Four jaws close on a wire ferrule when a ring swings their tails, and each tail needs a sliding swivel piece between itself and an 11.00 mm round pocket in the 6 mm thick ring, which runs between plates 6.1 mm apart. From the jaw's pivot, the tail is 5 mm thick and 6 mm wide and ends at 11 mm with 0.8 mm corner radii; the pocket's centre lies on the tail's middle line and moves from 9.07 mm with the jaws open to 6.89 mm when shut, while the piece swivels 13°. The greatest load, 4.4 kN on one flank, comes with the centre at 8.0 mm; the other flank runs into a root fillet at 6.6 mm, and the jaw's loaded flank, 4 mm off the pivot, widens within 5.7 mm of it. Crimps come 25 times a minute with daily oil, and we need 4,000 a year.

A slotted roller turns the ring's swing into a push on the flat of the tail. Without it, the ring would touch the tail along a line. It is turned from 100Cr6, flattened and slotted, hardened to 58 HRC, ground and tumbled, because it slides and swivels under full load.

The roller is 10.97 mm in diameter and 6 mm thick, with a slot of 5.03 mm, so it has 0.03 mm of play in the pocket and on the tail.

The two flanks differ in length. The loaded one reaches 2.9 mm past the centre towards the pivot, just short of the jaw's wider part. At the heaviest crimp, 4.9 mm of it bears on the tail, 4,400 / (4.9 × 6) = 150 MPa. The other flank stops at 0.3 mm to clear the root fillet. If the loaded one did too, the pressure would be about 320 MPa.

The slot's floor is 4.3 mm beyond the centre, and the tail's end stays 0.2 mm clear of it when the jaws are shut. Both mouth edges are rounded to 0.2 mm so that they do not scrape off the oil.

The part in CadQuery (millimetres):

```python
"""Shoe. Its slot opens toward -x and takes a jaw's tail, which bears on the lower flank."""

import cadquery as cq

LINK_T = 6
IRIS_PLAY = 0.03
TAIL_W = 5
TAIL_END_R = 0.8
SHOE_D = 11
SHOE_FLOOR = 4.3
SHOE_SOLE, SHOE_MOUTH, SHOE_EDGE_R = 2.9, 0.3, 0.2  # the loaded flank reaches further, and its edge is rounded

flank = (TAIL_W + IRIS_PLAY) / 2
slot = [(-SHOE_D, -SHOE_D), (-SHOE_SOLE, -SHOE_D), (-SHOE_SOLE, -flank), (SHOE_FLOOR, -flank),
        (SHOE_FLOOR, flank), (-SHOE_MOUTH, flank), (-SHOE_MOUTH, SHOE_D), (-SHOE_D, SHOE_D)]

floor_corners = cq.selectors.BoxSelector((SHOE_FLOOR - 0.1, -flank - 0.1, 0), (SHOE_FLOOR + 0.1, flank + 0.1, LINK_T))
mouth_corners = cq.selectors.BoxSelector((-SHOE_SOLE - 0.1, -flank - 0.1, 0), (0, flank + 0.1, LINK_T))

result = (
    cq.Workplane("XY")
    .circle((SHOE_D - IRIS_PLAY) / 2)
    .extrude(LINK_T)
    .cut(cq.Workplane("XY").polyline(slot).close().extrude(LINK_T))
    .edges("|Z").edges(floor_corners).fillet(TAIL_END_R)
    .edges("|Z").edges(mouth_corners).fillet(SHOE_EDGE_R)
)
```
